This side wall of a power module takes up to 32 W from three aluminium bars that press on its inside, sheds it to the air and ties the module's ends together; 2,000 are needed a year. Measured from its front end, mid-height and outer face: the bars have M3 threads at 28, 81 and 152 mm, 23.5 mm above and below the middle; end plates close it at 0 and 234 mm, each held by two 2.9 mm tapping screws that lie 2.8 mm in from the outer face and 52.7 mm above and below the middle, and run 7.2 mm deep. Two 0.91 mm steel grilles slide in from the inside, their outer faces 53.6 mm from the middle and their edges stopping 4.4 mm from the outer face. The bay is 112 mm high, air reaches 40 °C, and the end screws earth the wall and pass a pull of 90 N.

The grilles run along the whole wall and the end screws lie in line with it, so I extrude it in 6063-T6, which also conducts heat well. The web is an even 2 mm and the height 111 mm, 1 mm less than the bay.

A rail 5.3 mm wide, and 5.8 mm high from the outer face, runs along each edge. Its 2.3 mm bore lets a 2.9 mm screw cut its own thread. A 1.4 mm slit opens the bore towards the inside and does two jobs: it takes the 0.91 mm grille with play on both faces, and it makes the port an open shape, so the die needs no hollow core. The slit is set 0.4 mm outward of the bore's middle, where the grille lies.

After sawing, only six 3.4 mm holes are drilled, for the M3 screws into the bars. The outer corners have a 2 mm radius. A thin trivalent passivation protects the surface and still lets toothed washers bite through to earth it.

The part in CadQuery (millimetres):

```python
"""Heat wall."""

import cadquery as cq

LENGTH = 234
HEIGHT = 111
WALL_T, WALL_R = 2, 2
RAIL_H, RAIL_W = 5.8, 5.3
PORT_D, PORT_IN = 2.3, 2.8  # screw port, and its distance from both outer faces
SLIT_W, SLIT_OUT = 1.4, 0.4  # the port's slit, outward of its middle, takes the grille's edge
PORT_Z = HEIGHT / 2 - PORT_IN
BAR_X, BAR_SCREW_Z = (28, 81, 152), 23.5
BAR_SCREWS = [(x, z) for x in BAR_X for z in (-BAR_SCREW_Z, BAR_SCREW_Z)]
M3_CLEAR = 3.4
SINK_D = 6

sunk = False

rails = (
    cq.Workplane("YZ")
    .pushPoints([(RAIL_H / 2, side * (HEIGHT - RAIL_W) / 2) for side in (-1, 1)])
    .rect(RAIL_H, RAIL_W)
    .extrude(LENGTH)
)
ports = (
    cq.Workplane("YZ")
    .pushPoints([(PORT_IN, side * PORT_Z) for side in (-1, 1)])
    .circle(PORT_D / 2)
    .extrude(LENGTH)
)
slits = (
    cq.Workplane("YZ")
    .pushPoints([(PORT_IN + RAIL_H / 2, side * (PORT_Z + SLIT_OUT)) for side in (-1, 1)])
    .rect(RAIL_H, SLIT_W)
    .extrude(LENGTH)
)

piece = (
    cq.Workplane("YZ")
    .center(WALL_T / 2, 0)
    .rect(WALL_T, HEIGHT)
    .extrude(LENGTH)
    .union(rails)
    .edges("|X and <Y")
    .fillet(WALL_R)
    .cut(ports)
    .cut(slits)
    .edges("|X")
    .filter(lambda e: e.Center().y > RAIL_H - 0.01 or abs(e.Center().y - WALL_T) < 0.01)
    .fillet(0.4)
)

screws = piece.copyWorkplane(cq.Workplane("XZ")).pushPoints(BAR_SCREWS)
if sunk:
    piece = screws.cskHole(M3_CLEAR, SINK_D, 90)
else:
    piece = screws.hole(M3_CLEAR)

result = piece
```
